A heavy robot arm swings 105 degrees on two shoulder pivots at 4 degrees a second, and each pivot needs its pin, 60 a year. A fork of two aluminium cheeks, 15.88 mm thick and 55.2 mm apart, has 30 mm reamed bores in line. Between them sits the arm's beam, 50.8 mm wide, with a 20 mm long bronze bush of 30 mm bore let in from each face. The pin goes in from the outer cheek, which has three M5 threads on a 44 mm circle round its bore. It must not turn in the aluminium, and must come out again for service. If all the arm's actuators push against a stop, one pivot carries 24 kN. It works outdoors with little care.

Wear has to take place in the bronze and not in the cheeks, so the pin is fixed. A head 56 mm across and 6 mm thick takes three M5 screws into the outer cheek. They stop it from turning and from walking out.

The shank is 29.95 mm, a running fit, and 87 mm long, so it ends flush with the inner cheek and fills both bores. A 1 mm chamfer helps it find the second one.

Each bush passes 12 kN to a cheek whose middle lies about 20 mm further out. That bends the pin with 241 N·m, or 91 MPa on this diameter, which is modest for 42CrMo4. Pressure in the bush is 12,000 / (30 × 20) = 20 MPa.

I turn it from bar, drill the head, then induction-harden and grind the shank, since a soft or rough pin would wear the bush. Zinc keeps rust off the head only: on the shank it is too soft and would rub off in the bushes. There the first grind stops at 29.91 mm. I put on 0.05 mm of hard chrome, bake the pin against hydrogen cracks, and grind again to 29.95 mm, which leaves 0.02 mm of chrome.

The part in build123d (millimetres):

```python
"""Shoulder pin."""

from math import cos, radians, sin
from build123d import *

T6 = 6.35
T16 = 15.88
T38 = 38.1
CLEAR = {3: 3.4, 4: 4.5, 5: 5.5, 6: 6.6, 8: 9, 10: 11}
RUN = 0.05
PX = (1, 0, 0)
PY = (0, 1, 0)
PZ = (0, 0, 1)


def circle_of(count, diameter, start=0, at=(0, 0)):
    turns = [radians(start + 360 * k / count) for k in range(count)]
    return [(at[0] + diameter / 2 * cos(t), at[1] + diameter / 2 * sin(t)) for t in turns]


SHAFT_D = 30
BEAM_GAP = T38
BEAM_W = BEAM_GAP + 2 * T6
BUSH_FLANGE = 2
FORK_GAP = BEAM_W + 2 * BUSH_FLANGE + 0.4
FORK_W = FORK_GAP + 2 * T16
PIN_CAP_SCREWS = circle_of(3, 44, 90)
HANGING = (Align.CENTER, Align.CENTER, Align.MAX)


def at_z(z, points):
    return [(x, y, z) for x, y in points]


def facing(way, at=(0, 0, 0)):
    """The place at a point whose z axis points that way."""
    return Plane(at, x_dir=PY if way[0] else PX, z_dir=way).location


def half_section(*corners):
    """The face that is revolved about z, from corners (diameter, z), chamfered where a size follows."""
    points, out = [Vector(c[0] / 2, 0, c[1]) for c in corners], []
    for k, (corner, p) in enumerate(zip(corners, points)):
        beside = (points[k - 1], points[(k + 1) % len(points)])
        out += [p + (q - p).normalized() * corner[2] for q in beside] if len(corner) == 3 else [p]
    return Face(Wire.make_polygon(out))


def holes(points, way, diameter, depth):
    """Holes into the face that looks that way. One at a thread's size is tapped."""
    with Locations(*[facing(way, p) for p in points]):
        Cylinder(diameter / 2, depth, align=HANGING, mode=Mode.SUBTRACT)


with BuildPart() as pin:
    revolve(half_section((0, -FORK_W), (SHAFT_D - RUN, -FORK_W, 1), (SHAFT_D - RUN, 0), (56, 0), (56, 6, 1), (0, 6)), Axis.Z)
    holes(at_z(6, PIN_CAP_SCREWS), PZ, CLEAR[5], 6)

result = pin.part
```
